- Crosses the open end of a water-jet thruster's tube, so that branches and feet stay out, and lets the jet pass.
- Datum: the tube's rim and axis; distances run inward from the rim.
- Tube bore: 124 mm at the rim, 125.3 mm at 39 mm.
- M4 countersunk screws come in through the tube's wall: one at the top at 12 mm, one on each side at 39 mm.
- The pump's round casing ends 16.5 mm from the rim. It is 78 mm across, and its axis lies 23 mm below the tube's.
- Louvres in the casing's end, with gaps of under 8 mm, keep fingers, and twigs thicker than that, from the impeller.
- A foam float fills the tube above the casing. It starts 24 mm from the rim, and its underside lies 6.5 mm above the tube's axis.
- The jet is 74 mm across, at up to 8 m/s.
- Nothing may stick out of the rim.
- Sea water, sun, knocks from driftwood.
- The yearly number is 1,000.

Thin vanes cost the least thrust. They are 1.8 mm thick at the outer edge and 2.1 mm at the inner one, and the two that cross the jet block about 270 mm² of it. At 8 m/s the water's pressure is 32 kPa, so they feel some 9 N. The quarters between the vanes let a 50 mm ball through: the cross stops feet and thick branches, and leaves hands and thin branches to the casing's louvres.

PA6-GF30 is stiff enough at that thickness, and 1,000 a year pay for a small mould. It parts along the vanes' inner edges. The vanes thicken by 0.6° on each side toward that line, so that they draw.

The cross starts 2 mm inside the rim. In the middle it ends at 16 mm, half a millimetre short of the pump's casing. The side screws lie deeper, so the level vane sweeps inward past the casing to reach them.

Each screw gets a lug 8 mm wide and 16 mm long, drilled and tapped M4, 11 mm deep. The lugs are round toward the rim and straight behind, so they draw with the vanes.

The part in CadQuery (millimetres):

```python
"""Outlet cross. Z runs forward from the tube's rim, into the tube; X points up. A station is a distance along Z, and angles run round from the top."""

import math
import cadquery as cq

STERN = -554
OUTLET = -820
TUBE_L = STERN - OUTLET
TUBE_OUT, TUBE_IN = (64.5, 70.8), (62, 66.5)  # radii at the outlet, and at the neck or the front end
TUBE_PLAY = 0.1
CROSS_SCREWS = [(0, 12), (90, 39), (270, 39)]  # angle, station
VANE_T = 2.4
VANE_FROM = 2
VANE_TO = 16
VANE_SWEEP = 35
LUG_D = 8
LUG_L = 16
CROSS_TAP = 11


def radial(angle, radius, z):
    """A place on a round piece, with its Z axis pointing outward."""
    c, s = math.cos(math.radians(angle)), math.sin(math.radians(angle))
    return cq.Plane(origin=(radius * c, radius * s, z), xDir=(0, 0, -1), normal=(c, s, 0))


def turned(profile):
    """A solid of revolution from (radius, z) points."""
    return cq.Workplane("XZ").polyline(profile).close().revolve(360, (0, 0, 0), (0, 1, 0))


PITCH = {3: 0.5, 4: 0.7, 5: 0.8, 6: 1, 8: 1.25, 16: 1.5}


def tapped(thread, depth):
    """A blind tapped hole: the drill runs three pitches further, and leaves its point."""
    core, drilled = (thread - PITCH[thread]) / 2, depth + 3 * PITCH[thread]
    return turned([(0, 1), (thread / 2, 1), (thread / 2, -depth), (core, -depth), (core, -drilled), (0, -drilled - 0.6 * core)])


def tube_in(station):
    return TUBE_IN[0] + (TUBE_IN[1] - TUBE_IN[0]) * station / TUBE_L


def astern_of_cross():
    """All that lies behind the leading edges: beside the pump, the level vanes sweep forward to the lugs for their screws."""
    far, top = TUBE_OUT[1] + 40, CROSS_SCREWS[-1][1] + LUG_D / 2
    edge = [(VANE_SWEEP, VANE_TO), (tube_in(0) - LUG_L - 2, top), (far, top)]
    points = [(-y, s) for y, s in edge[::-1]] + edge + [(far, -far), (-far, -far)]
    return cq.Workplane("YZ").polyline(points).close().extrude(far, both=True)


def tube_room(start, end):
    """What a piece that lies in the tube may fill."""
    return turned([(0, start), (tube_in(start) - TUBE_PLAY, start), (tube_in(end) - TUBE_PLAY, end), (0, end)])


def moulded_cross():
    top, r = CROSS_SCREWS[-1][1] + LUG_D, LUG_D / 2
    level = cq.Workplane("XY", origin=(0, 0, VANE_FROM))
    cross = level.rect(2 * TUBE_OUT[1], VANE_T - 0.6).extrude(top - VANE_FROM, taper=-0.6)
    cross = cross.union(level.rect(VANE_T - 0.6, 2 * TUBE_OUT[1]).extrude(top - VANE_FROM, taper=-0.6))
    lug = (
        cq.Sketch()
        .polygon([(r, r), (-LUG_D, r + 0.2), (-LUG_D, -r - 0.2), (r, -r), (r, r)])
        .vertices(">X")
        .fillet(r - 0.2)
        .reset()
    )
    for angle, station in CROSS_SCREWS:  # lugs for the screws
        place = radial(angle, tube_in(0) - LUG_L, station)
        cross = cross.union(cq.Workplane(place).placeSketch(lug).extrude(LUG_L + 2))
    return cross.intersect(astern_of_cross()).intersect(tube_room(0, top))


cross = moulded_cross()
for a, s in CROSS_SCREWS:
    hole = tapped(4, CROSS_TAP).val().moved(cq.Location(radial(a, tube_in(s), s)))
    cross = cross.cut(cq.Workplane(obj=hole))

result = cross
```
